The drive wheels of our indoor tote cart need a tread: two per cart, 120 a year. Each goes on an aluminium rim 105 mm in diameter and 30 mm wide. The rim has two grooves, 4 mm wide and 1.5 mm deep, centred 9 and 21 mm from one face.

The axle runs 62.5 mm above the floor, and the cart's speed is reckoned from that. Each wheel carries 160 N, for a moment 350 N, and passes up to 10 N m when the brakes lock. It also brakes the cart in an emergency, so grip on dry, smooth flooring matters more than long life. The wheel turns on the spot at times, which drags the tread sideways. Steel guards stand 68 mm before and behind the axle.

Grip in an emergency stop decides the material: natural rubber, which also takes a strong bond to primed aluminium. An axle height of 62.5 mm makes the outside 125 mm, so the rubber is 10 mm thick over the rim and stays 5.5 mm off the guards before and behind it.

It is moulded and cured directly on the finished rim. A stretched-on ring could creep under drive; here the rubber fills both grooves as ribs 4 mm wide and 1.5 mm high, which hold it sideways when the wheel turns on the spot. The bond itself is lightly loaded: 10 N m at 52.5 mm radius is 190 N over 9,900 mm², or 0.019 MPa.

The tread is plain and flat, since the floor is dry and there is no water to lead away. Both outer edges are rounded by 4 mm, so that a sideways drag doesn't catch and tear a sharp corner. That leaves 22 mm of flat width on the floor.

The model, in FreeCAD:

```python
"""Tyre."""

import FreeCAD as App
import Part
from FreeCAD import Vector

WHEEL_D, WHEEL_W, HUB_D, TYRE_R = 125, 30, 105, 4
RIM_GROOVE, RIM_GROOVE_PITCH = (4, 1.5), 12


def wheel_rim():
    """The hub as the tyre meets it."""
    width, deep = RIM_GROOVE
    rim = Part.makeCylinder(HUB_D / 2, WHEEL_W)
    for side in (-1, 1):
        base = Vector(0, 0, WHEEL_W / 2 + side * RIM_GROOVE_PITCH / 2 - width / 2)
        groove = Part.makeCylinder(HUB_D / 2 + deep, width, base)
        groove = groove.cut(Part.makeCylinder(HUB_D / 2 - deep, width, base))
        rim = rim.cut(groove)
    return rim


tyre = Part.makeCylinder(WHEEL_D / 2, WHEEL_W)
tyre = tyre.makeFillet(TYRE_R, [e for e in tyre.Edges if isinstance(e.Curve, Part.Circle)])
tyre = tyre.cut(wheel_rim())

result = tyre
Part.show(result)
```
